On top of a camera drone, a satellite receiver of up to 0.2 kg and 100 × 80 mm needs a platform that holds it clear of the power wiring and does not screen it. The platform rests on four posts 5 mm in diameter, which end in M3 threads at (±73, ±40.5) mm from the body's centre. It sees 3 g on landing, so 6 N, works outdoors in dry weather, and is taken off whenever the body is opened; 250 a year are wanted.

With only 6 N to carry, mass and radio transparency matter more than strength. I choose phenolic laminate, which does not conduct, in 1.5 mm sheet. It is drilled and routed flat, with no second operation on the faces.

The four 3.2 mm holes follow the posts. The corners reach out around them, so each hole's centre has about 10 mm of sheet to the nearest edge, well beyond the screw's head. Between the posts the edges curve inward, since sheet there supports nothing. The plate is about 170 × 115 mm at its corners and 160 × 104 mm at its waists, which still holds the receiver with room for ties or tape. The corners have a 10 mm radius, so they do not catch on hands or leads when the deck comes off. The field is left plain, because receivers differ in their fixing.

The model, in CadQuery:

```python
"""Deck."""

import cadquery as cq

M3_CLEAR = 3.2
THIN_T = 1.5
DECK_TIP, DECK_WAIST, DECK_CORNER = (88, 60), (80, 52), 10
POST_PITCH = (146, 81)


def corners(length, width):
    return [(i * length / 2, j * width / 2) for i in (1, -1) for j in (1, -1)]


POSTS = corners(*POST_PITCH)


def deck_outline(grow=0):
    """The deck's waisted outline: rounded corners joined by edges that curve inward."""
    x, y, waist_x, waist_y, corner = (size + grow for size in (*DECK_TIP, *DECK_WAIST, DECK_CORNER))
    return (
        cq.Sketch()
        .arc((x, -y), (waist_x, 0), (x, y))
        .arc((x, y), (0, waist_y), (-x, y))
        .arc((-x, y), (-waist_x, 0), (-x, -y))
        .arc((-x, -y), (0, -waist_y), (x, -y))
        .assemble()
        .vertices()
        .fillet(corner)
        .reset()
    )


thickness = THIN_T

plate = (
    cq.Workplane("XY")
    .placeSketch(deck_outline())
    .extrude(thickness)
    .faces(">Z")
    .workplane(origin=(0, 0, 0))
    .pushPoints(POSTS)
    .hole(M3_CLEAR)
)

result = plate
```
